Background: a cleaning robot's safety scanner looks out through a slot in the nose. This wall closes the slot behind it and ties the bumper's plate to the platform above.

Datum: the middle of the wall's front face, at its lower edge.

- Welded to the bumper plate below and the platform 195 above.
- Scanner: two M5 at ±28, 110 up, on a flat at least 80 wide. Its eye lies 46 ahead and must see 115° to each side of straight ahead.
- Cable opening with edge trim: 95 × 47, radius 11.5, centred 152 up.
- Two cover plates, centred 355 out and 22.5 up, each on two M4 110 apart.
- Posts stand 192 aft, near the sides; stay within 440 of the middle.
- The bumper can be pushed back with 1.6 kN, 32 below the wall.
- 200 a year, for wet floors.

A flat wall fails twice. It blocks the scanner's rearward view, and it is too weak: 1,600 N × 227 mm is 363 N m at the platform, which would put 281 MPa into a 3 mm sheet 860 wide.

So I bend the 3 mm S235 sheet twice. A 120 mm flat carries the scanner, and a wing on each side runs back by 174 mm over 370. That slope of 25° opens the view to 115° and gives the wall depth in the direction of the push. The wings alone then see about 5 MPa.

The blank is laser-cut with its cable opening. All threads are tapped directly in the sheet; 3 mm gives an M5 nearly four turns, enough for a light scanner. Powder coating follows welding.

The model, in build123d:

```python
"""Slot wall. Backs the safety scanner's slot and carries the bumper.
The brief's datum lies at (0, -896, 0) here; the front faces -y, and z points up."""

from build123d import *

Z = Vector(0, 0, 1)
SIDES = (1, -1)
CUT = Mode.SUBTRACT
SLOT_Z = (180, 225)
LIDAR_Y = -116
FLOOR_Z, FLOOR_T = 380, 5
UNDER_Z = FLOOR_Z - FLOOR_T
SLOT_WALL, SCANNER_SCREWS = ((430, -722), (60, -896)), [(s * 28, 110) for s in SIDES]
SLOT_PLATE_X = 355
SLOT_PLATE_SCREWS = [(s * 55, 0) for s in SIDES]
BRIDGE_T = 4
PANEL = (580, 380, 4)
TRIMS = {"Nose trim": (170, 44, 22, FLOOR_T, ((0, -852),)), "Side trim": (90, 40, 20, FLOOR_T, ((200, -755), (-200, -755))), "Hose trim": (110, 70, 30, FLOOR_T, ((0, 232),)),
         "Wall trim": (92, 44, 10, 3, ((0, 152),)), "Panel trim": (44, 80, 22, PANEL[2], ((104, 574), (-104, 574))), "Lead trim": (26, 26, 13, 3, ((0, 0),)),
         "Mast trim": (20, 20, 10, BRIDGE_T, ((0, LIDAR_Y),))}
TRIM_T = 1.5


def at(point, axis=Z, x=None):
    """The place whose z runs along axis."""
    return Plane(Vector(point), x_dir=x, z_dir=axis).location


def outline(points):
    """A sketch through corners (x, y) or (x, y, radius)."""
    with BuildSketch(mode=Mode.PRIVATE) as sketch:
        turn = sum(a[0] * b[1] - a[1] * b[0] for a, b in zip(points, [*points[1:], points[0]]))
        Polygon(*[p[:2] for p in (points if turn > 0 else points[::-1])], align=None)
        for x, y, r in (p for p in points if len(p) > 2):
            fillet(sketch.vertices().sort_by_distance((x, y, 0))[0], r)
    return sketch.sketch


def folded(path, t, r):
    """The section of a sheet of thickness t that lies to the left of path, bent with inner radius r."""
    ways = [(Vector(b) - Vector(a)).normalized() for a, b in zip(path, path[1:])]
    near, far = [], []
    for p, u, v in zip(path, [ways[0], *ways], [*ways, ways[-1]]):
        q, turn = Vector(p) + Z.cross(u + v) * (t / (1 + u.dot(v))), u.cross(v).Z
        near.append((*p, *([r + t * (turn > 0)] if abs(turn) > 1e-6 else [])))
        far.append((q.X, q.Y, *([r + t * (turn < 0)] if abs(turn) > 1e-6 else [])))
    return outline(near + far[::-1])


def rounded(w, h, r, x=0, y=0):
    if 2 * r < min(w, h):
        return outline([(x + s * w / 2, y + t * h / 2, r) for s, t in ((-1, -1), (1, -1), (1, 1), (-1, 1))])
    with BuildSketch(mode=Mode.PRIVATE) as sketch, Locations((x, y)):
        SlotOverall(max(w, h), min(w, h), rotation=90 * (h > w)) if w != h else Circle(w / 2)
    return sketch.sketch


def disc(d, x=0, y=0):
    return rounded(d, d, d, x, y)


def prism(sketch, start, end, plane=Plane.XY, mode=Mode.ADD):
    """Extrudes a sketch from start to end along the plane's normal (XZ looks to -y)."""
    extrude(plane.offset(start) * sketch, end - start, dir=plane.z_dir, mode=mode)


def rods(d, start, end, points=((0, 0),), plane=Plane.XY, mode=Mode.ADD):
    prism(Sketch([disc(d, *p).face() for p in points]), start, end, plane, mode)


def holes(d, points=((0, 0),), plane=Plane.XY, start=-800, end=800):
    rods(d, start, end, points, plane, CUT)


def trimmed(*names):
    """The openings that take these edge trims."""
    return [rounded(w + 2 * TRIM_T, h + 2 * TRIM_T, r + TRIM_T, *p) for w, h, r, _, points in map(TRIMS.get, names) for p in points]


def slot_plates():
    (x0, y0), (x1, y1) = SLOT_WALL
    y = y1 + (y0 - y1) * (SLOT_PLATE_X - x1) / (x0 - x1)
    return [at((s * SLOT_PLATE_X, y, sum(SLOT_Z) / 2), (s * (y0 - y1), x1 - x0, 0), (x0 - x1, s * (y0 - y1), 0)) for s in SIDES]


with BuildPart() as wall:
    prism(folded([*((-x, y) for x, y in SLOT_WALL), *SLOT_WALL[::-1]], 3, 4), 0, UNDER_Z - SLOT_Z[0])
    holes(5, SCANNER_SCREWS, Plane.XZ, 880, 910)
    prism(*trimmed("Wall trim"), 880, 910, Plane.XZ, CUT)
    for place in slot_plates():
        holes(4, SLOT_PLATE_SCREWS, Plane(Pos(0, 0, -SLOT_Z[0]) * place), -5, 1)

result = wall.part
```
